Link the X guide of a sampler to the column that it carries. Datum: rail seats, midway between the rails; y back, z up.

- Four guide blocks, faces at y 13, centres x ±17.5, z ±35, M3 on 15 (x) by 20 (z)
- Column: seat at y 28; M4 at x ±10, z -65 and -55; 3 mm dowels at x 0 and 30, z -55
- Rear panels from y 23.8, open only from z -72 to -48; a lip above at z 52.6
- Belt clamp, 24 wide, middle x -3.5: underside z -3, back y 16, M3 at x -7 and 0, z 1.5
- On the front face: switch flag, M3 at x 1 and 9, z -8.3; cable bracket, M3 at x ±3.5, z -66
- End buffers meet its sides at y 17, z 0

Worst load: 55 N, up or down, at y -328. 200 a year.

Four blocks at this spacing make the plate 70 wide. At 100 high it stays 2.6 under the lip. The column's seat lies lower and further back, so a neck 50 wide goes down to z -70 and thickens from 8 to 15 mm, passing the slot with 2 mm above and below.

The weakest section is the lowest row of block screws. I count only the neck's 50 mm there, less three 6 mm counterbores: 32 x 8. The load acts 345 mm in front: 19 N m on 341 mm³ is 56 MPa, low for 6061-T6.

The belt clamp sits in a pocket 3 deep and rests on its lower edge, which sets its height and keeps it level. Along x the pocket leaves 4 mm on each side, so there its two screws locate it and hold it against the belt's pull. They are countersunk from behind. The block screws are counterbored, with 5 mm left under their heads.

It is milled from plate. The face for the guide blocks comes first, then the neck. The dowel holes are reamed, so the column goes back square after service.

The part in FreeCAD (millimetres):

```python
"""X carriage."""

import FreeCAD as App
import Part
from FreeCAD import Vector

BACK = Vector(0, 1, 0)
FRONT = Vector(0, -1, 0)


def grid(xs, ys, zs):
    """Every combination of the given coordinates; each is a number or several."""
    many = lambda v: [v] if isinstance(v, (int, float)) else list(v)
    return [(x, y, z) for x in many(xs) for y in many(ys) for z in many(zs)]


def both(half, middle=0):
    return middle - half, middle + half


CLEAR = {2: 2.4, 2.5: 2.9, 3: 3.4, 4: 4.5, 5: 5.5}  # ISO 273, medium
DOWEL = (3, 10)
DOWEL_FIT = 0.02
MGN12 = dict(wide=12, high=8, pitch=25, screw=3, sink=4.5, top=13, gap=3, across=27, long=34.7, holes=(15, 20), deep=3.5)
FOOT_HIGH = 5
TRAY_THICK = 28
DECK = FOOT_HIGH + TRAY_THICK
X_Z = 130
X_FLOOR = DECK - X_Z
X_RAIL_Z = both(35)
CARRIAGE_WIDE = 70
CARRIAGE_Y = (13, 21)
CARRIAGE_Z = 50
X_BLOCK_X = both(17.5)
X_BLOCK_SCREWS = [p for x in X_BLOCK_X for z in X_RAIL_Z for p in grid(both(MGN12["holes"][0] / 2, x), CARRIAGE_Y[1], both(MGN12["holes"][1] / 2, z))]
NECK_LEFT, NECK_Y, NECK_BOTTOM = -15, 28, -70
NECK_SCREWS, NECK_DOWELS = grid(both(10), NECK_Y, (-65, -55)), grid((0, 30), NECK_Y, -55)
CLAMP_X = -3.5  # at either end stop the belt block stays 3 from the pulley, wherever the motor is set
CLAMP_WIDE = 24
CLAMP_Y = (2, 16)
CLAMP_BOTTOM = -3
CLAMP_FIXINGS = grid(both(3.5), CLAMP_Y[1], 1.5)
X_FLAG_SCREWS = grid((1, 9), CARRIAGE_Y[0], -8.3)
CHAIN = 11
CHAIN_R = 18
CHAIN_SUNK = 2
CHAIN_Z = X_FLOOR - CHAIN_SUNK + CHAIN / 2 + 2 * CHAIN_R
CHAIN_SEAT, CHAIN_BRACKET, CHAIN_BRACKET_SUNK = CHAIN_Z - CHAIN / 2, 6, 4.5
CHAIN_BRACKET_SCREWS = grid(both(3.5), NECK_Y, CHAIN_SEAT - CHAIN_BRACKET / 2)


def block(x, y, z):
    """A box between two x, two y and two z."""
    return Part.makeBox(x[1] - x[0], y[1] - y[0], z[1] - z[0], Vector(x[0], y[0], z[0]))


def drill(shape, points, way, d, deep):
    return shape.cut([Part.makeCylinder(d / 2, deep, Vector(*p), way) for p in points])


def tap(shape, points, way, size, deep):
    """A tapped through hole."""
    return drill(shape, points, way, size, deep)


def countersink(shape, points, way, size, deep):
    """For ISO 10642."""
    shape = shape.cut([Part.makeCone(1.12 * size, 0, 1.12 * size, Vector(*p), way) for p in points])
    return drill(shape, points, way, CLEAR[size], deep)


def counterbore(shape, points, way, size, deep, seat):
    """For ISO 4762, whose head sits seat deep."""
    shape = drill(shape, points, way, CLEAR[size], deep)
    return drill(shape, points, way, {2.5: 5, 3: 6, 4: 7.5}[size], seat)


half, (front, back) = CARRIAGE_WIDE / 2, CARRIAGE_Y

corners = [(-half, CARRIAGE_Z), (-half, -CARRIAGE_Z), (NECK_LEFT, -CARRIAGE_Z), (NECK_LEFT, NECK_BOTTOM), (half, NECK_BOTTOM), (half, CARRIAGE_Z)]
outline = Part.makePolygon([Vector(x, back, z) for x, z in corners + corners[:1]])
carriage = Part.Face(outline).extrude(Vector(0, front - back, 0))
inner_corner = Vector(NECK_LEFT, (front + back) / 2, -CARRIAGE_Z)
carriage = carriage.makeFillet(4, [e for e in carriage.Edges if e.CenterOfMass.distanceToPoint(inner_corner) < 0.01])
carriage = carriage.fuse(block((NECK_LEFT, half), (back, NECK_Y), (NECK_BOTTOM, -CARRIAGE_Z))).removeSplitter()

# the belt block sits on this pocket's lower edge
pocket = block(both(CLAMP_WIDE / 2 + 4, CLAMP_X), (front, CLAMP_Y[1]), (CLAMP_BOTTOM, 16))
pocket = pocket.makeFillet(3.5, [e for e in pocket.Edges if e.BoundBox.YLength > 1])
carriage = carriage.cut(pocket)

carriage = counterbore(carriage, X_BLOCK_SCREWS, FRONT, 3, back - front, 3)
carriage = countersink(carriage, [(CLAMP_X + x, back, z) for x, _, z in CLAMP_FIXINGS], FRONT, 3, back - front)
carriage = tap(carriage, X_FLAG_SCREWS, BACK, 3, back - front)
carriage = tap(carriage, NECK_SCREWS, FRONT, 4, NECK_Y - front)
carriage = drill(carriage, NECK_DOWELS, FRONT, DOWEL[0] - DOWEL_FIT, NECK_Y - front)
carriage = counterbore(carriage, CHAIN_BRACKET_SCREWS, FRONT, 3, NECK_Y - front, CHAIN_BRACKET_SUNK)

result = carriage.removeSplitter()
Part.show(result)
```
